- Passes the push of a hand-turned steel cam to a rubber pad, which locks a saw's fence on its rail.
- Datum: a 6 mm hinge pin from which the part hangs; it swings by up to 6 degrees.
- In front: the locked cam presses a flat face, 7 mm ahead of the pin, over a height of 11 mm centred 21 mm below it.
- Behind: the rail's upright face, 18 mm behind the pin.
- The pad is 16 x 9 mm and 4 mm thick, centred 22.5 mm below the pin. Locked, it should be squeezed by about 0.9 mm.
- Force at the pad: about 300 N.
- The slot round the part is 18 mm wide, and its roof lies 5.5 mm above the pin.
- Sawdust; the cam slides on the part at each use. 3,000 a year.

The cam rubs on this part at every locking, so I want a stiff plastic that runs dry against steel: glass-filled nylon, injection moulded.

The pad's seat follows from the squeeze: 18 - (4 - 0.9) = 14.9 mm behind the pin. With the cam's face 7 mm ahead, the body is 21.9 mm thick there. That is too much for solid plastic, so it is cored from both sides and leaves 3 mm walls on a 3 mm middle web.

The cam presses higher than the pad, so it must give 300 x 22.5 / 21 = 320 N, or 300 x 22.5 / 15.5 = 435 N if it bears only on the upper edge of its flat. A cross rib 21 mm below the pin, between the two, takes this push from face to face: at most 435 / (3 x 17.6) = 8.2 MPa.

At 17.6 mm the shoe fills the slot but swings freely. Its 6.4 mm hole is loose on the pin, and its top lies 0.5 mm under the roof when locked and still 0.2 mm under it when swung by 6 degrees.

CAD program (CadQuery, mm):

```python
"""Fence shoe. Hangs on a pin between the cam and the rail's nose.

The origin lies in the shoe's middle plane, 294 behind the pin and 12 above it; y points back to the rail, z up.
"""

import cadquery as cq

DRAFT = 1
RAIL_NOSE = -276
CLAMP_PIN = (-316, -28)
CLAMP_CAM_R = 11.5
CLAMP_THROW = 3.5
SHOE_PIN = (-294, -12)
CLAMP_HALF = 9
CLAMP_SIDE = CLAMP_HALF - 0.2
SHOE_HEEL, SHOE_WALL, SHOE_RIB_Z = CLAMP_PIN[0] + CLAMP_THROW + CLAMP_CAM_R, 3, -33
PAD_SEAT = RAIL_NOSE - 3.1

(y, z), pad = SHOE_PIN, PAD_SEAT
corners = [
    (SHOE_HEEL, z + 5),
    (SHOE_HEEL, -50),
    (pad - 4, -50),
    (pad, -40),
    (pad, -29),
    (y + 6, z - 2.5),
    (y + 5.5, z + 5),
]
side = cq.Wire.makePolygon([cq.Vector(u, v, 0) for u, v in corners], close=True)
side = side.fillet2D(4, side.Vertices())

# cored from both sides, with a rib between cam and pad
middle, width = (SHOE_HEEL + pad) / 2, pad - SHOE_HEEL
pockets = (
    cq.Sketch()
    .face(side.offset2D(-SHOE_WALL, "intersection")[0])
    .push([(middle, z - 0.5)])
    .rect(width, 11, mode="s")
    .push([(middle, SHOE_RIB_Z)])
    .rect(width, SHOE_WALL, mode="s")
    .reset()
)

# one half, from the parting of the mould to the side of the shoe
half = cq.Workplane("YZ").placeSketch(cq.Sketch().face(side)).extrude(CLAMP_SIDE, taper=DRAFT / 2)
coring = (
    cq.Workplane("YZ", origin=(CLAMP_SIDE, 0, 0))
    .placeSketch(pockets)
    .extrude(SHOE_WALL / 2 - CLAMP_SIDE, taper=DRAFT)
)
pin_hole = (
    cq.Workplane("YZ", origin=(CLAMP_SIDE, 0, 0))
    .moveTo(*SHOE_PIN)
    .circle(6.4 / 2)
    .extrude(-CLAMP_SIDE, taper=0.6)
)
half = half.cut(coring).cut(pin_hole)

result = half.mirror("YZ", union=True)
```
